Where a drone's arm leaves the body shell, a gap of 6.5 mm remains all round the tube. Close it against dust, without letting the shell rub on the tube.

Measured from the tube's axis:
- The tube is 30 mm in diameter.
- The shell's opening is 43 mm, in a 1.6 mm wall. It is split level with the axis, and the upper half lifts off.
- The frame plate's corner stands 13 mm inside the shell's outer face.
- That face leans in by 3° toward the top, and curves back at the sides, by up to 2.7 mm at the opening's edge.
- On two of the four arms a satellite receiver's 3 mm cable runs along the tube, 19.5 mm above the axis. Its plug is larger than any hole we can spare, so the cable has to go in sideways while the upper shell is off.

There is no load beyond vibration. The part lives outdoors in full sun. 800 a year.

The collar has to grip, seal and give, so it is moulded in EPDM, which lasts outdoors. The shape is a neck and a flange, and a simple mould parts at the flange's underside.

The bore is 29.5 mm, 0.5 mm under the tube, so the collar stays put without glue. The neck is 43 mm in diameter and fills the shell's opening. At 8 mm long it passes the wall and stops short of the frame plate. The flange is 49 mm across and 4 mm thick, and covers the opening's edge by 3 mm. It is flat and the shell's face is not, so it only shields that edge, and the neck does the sealing.

The cable lies in a 2.8 mm hole at the top, with 3 mm of rubber between it and the tube. After moulding, the hole is opened at the top by a knife cut that takes out no rubber, and the cable is pressed in through the cut. A 3.4 mm hole would leave 0.2 mm round the cable, and a moulded slot would leave more above it, so both would let dust in. The neck is 6.75 mm of rubber in a 6.5 mm gap, so the shell presses the cut shut.

The neck's last 3 mm are open at the top at full width, because the cable climbs there to lie on the frame plate. The other 5 mm are enough for the seal: at the top, the shell's wall ends 4.3 mm behind the flange's underside.

On the two arms without a cable the hole would lead straight into the shell. There a 12 mm length of 3 mm EPDM cord is pressed in and fills it.

CAD program (CadQuery, mm):

```python
"""Collar. The tube's axis is Z, and up, as fitted, is -X. z = 0 is the flange's underside; the neck points to -Z, into the shell."""

import cadquery as cq

SOFT_GRIP = 0.5  # rubber or foam, tight on what it grips
COLLAR_D = 49
COLLAR_T = 4
COLLAR_NECK_D = 43
COLLAR_NECK_L = 8
COLLAR_WAY, COLLAR_WAY_D = 19.5, 2.8  # tight on a receiver's 3 mm cable, or on a cord; a knife cut after moulding opens it at the top
COLLAR_CLIMB = 3  # the neck's inner end is open at the top, where the cable climbs over the frame plate
ARM_D = 30

neck = cq.Workplane("XY").circle(COLLAR_NECK_D / 2).extrude(-COLLAR_NECK_L)
climb = (
    cq.Workplane("XY")
    .box(COLLAR_D, COLLAR_WAY_D, COLLAR_CLIMB, centered=(False, True, False))
    .translate((-COLLAR_WAY - COLLAR_D, 0, -COLLAR_NECK_L))
)

collar = (
    cq.Workplane("XY")
    .circle(COLLAR_D / 2)
    .extrude(COLLAR_T)
    .faces(">Z")
    .edges()
    .fillet(2.5)
    .union(neck)
    .faces(">Z")
    .workplane(origin=(0, 0, 0))
    .pushPoints([(0, 0)])
    .hole(ARM_D - SOFT_GRIP)
    .pushPoints([(-COLLAR_WAY, 0)])
    .hole(COLLAR_WAY_D)
    .cut(climb)
)

result = collar
```
